Could you design the carrying handle for a plastic slide rack? The rack weighs 0.4 kg loaded, and the handle stands beside the slides, 33 mm from the line of their weight, so it is also tilted a little each time. Allow 20 N for a rack that sticks.

Heights are from the deck. The rack has two sockets 80 mm apart, 16 mm deep, with floors at 14 mm. They measure 5.8 mm across at the floor and 6.2 mm at the mouth. An M3 screw comes up through each floor and reaches 6 mm into the handle. The slides' tops are at 88 mm, and fingers must pass over them.

The handle stays on during a run. Needles 1.6 mm thick then come down in two planes, 19 mm to its left and 9 mm to its right, and the underside of their holder stops at 146 mm. Stain and alcohol drip on it. We need 400 a year.

The handle has to be slim enough to stand between two rows of needles, and stiff enough to carry a rack from one side. I bend it from 5 mm stainless 304 rod into an upright U in one plane. That leaves 5.7 mm to the nearer needles, and stain does it no harm.

The legs are 80 mm apart and the rod's centre line rises 96 mm from the sockets' floors. Its top is then at about 112 mm, well under the needle holder at 146. The fingers get some 19 mm over the slides. The two bends have a radius of 10 mm, twice the rod, which is easy to form and pleasant to hold.

A stuck rack pulls with 20 N at 33 mm, or 330 N mm on each leg, which is 27 MPa. The screws take that tilt first, for the legs stand 0.4 to 0.6 mm clear of the sockets' walls. Each leg heels on the edge of its foot, 2.5 mm from the screw's axis, so the screw holds 132 N, or about 140 N with its half of the lift. A stainless M3 screw bears over 1000 N. If the plastic under a foot gives, the leg leans until it meets the socket's mouth, 0.6 mm away and 16 mm up. Its top then stands 3.6 mm nearer the needles, which leaves 2.1 mm, so a handle that leans must be straightened and its screws tightened before the next run. Each end has an M3 thread 7 mm deep, for the 6 mm that the screw reaches in.

CAD program (CadQuery, mm):

```python
"""Rack handle. Its feet are at z = 0, on the sockets' floors, 14 mm above the deck; SLIDE_REST, WIRE_TOP and WIRE_FOOT are heights from the deck."""

import math
import cadquery as cq

SLIDE_REST = 12
WIRE_SPAN = 80
WIRE_D = 5
WIRE_R = 10
WIRE_TOP = 110
WIRE_FOOT = SLIDE_REST + 2

PITCH = {2.9: 1.3, 3: 0.5, 4: 0.7, 5: 0.8, 6: 1, 10: 1.5}
POINT = math.tan(math.radians(31))  # of a 118 degree drill


def tapped(d, depth, run_out=3):
    """Threads to that depth, with the tap drill some pitches further."""
    core = round(d - PITCH[d], 1) / 2
    end = depth + run_out * PITCH[d]
    return (
        cq.Workplane("XZ")
        .polyline([(0, 0), (d / 2, 0), (d / 2, depth), (core, depth), (core, end), (0, end + POINT * core)])
        .close()
        .revolve(360, (0, 0, 0), (0, 1, 0))
    )


height = WIRE_TOP - WIRE_FOOT

half = WIRE_SPAN / 2
path = (
    cq.Workplane("YZ")
    .moveTo(-half, 0)
    .lineTo(-half, height - WIRE_R)
    .tangentArcPoint((WIRE_R, WIRE_R))
    .lineTo(half - WIRE_R, height)
    .tangentArcPoint((WIRE_R, -WIRE_R))
    .lineTo(half, 0)
)
handle = cq.Workplane("XY", origin=(0, -half, 0)).circle(WIRE_D / 2).sweep(path)

thread = tapped(3, 7)
for y in (-half, half):
    handle = handle.cut(thread.translate((0, y, 0)))

result = handle
```
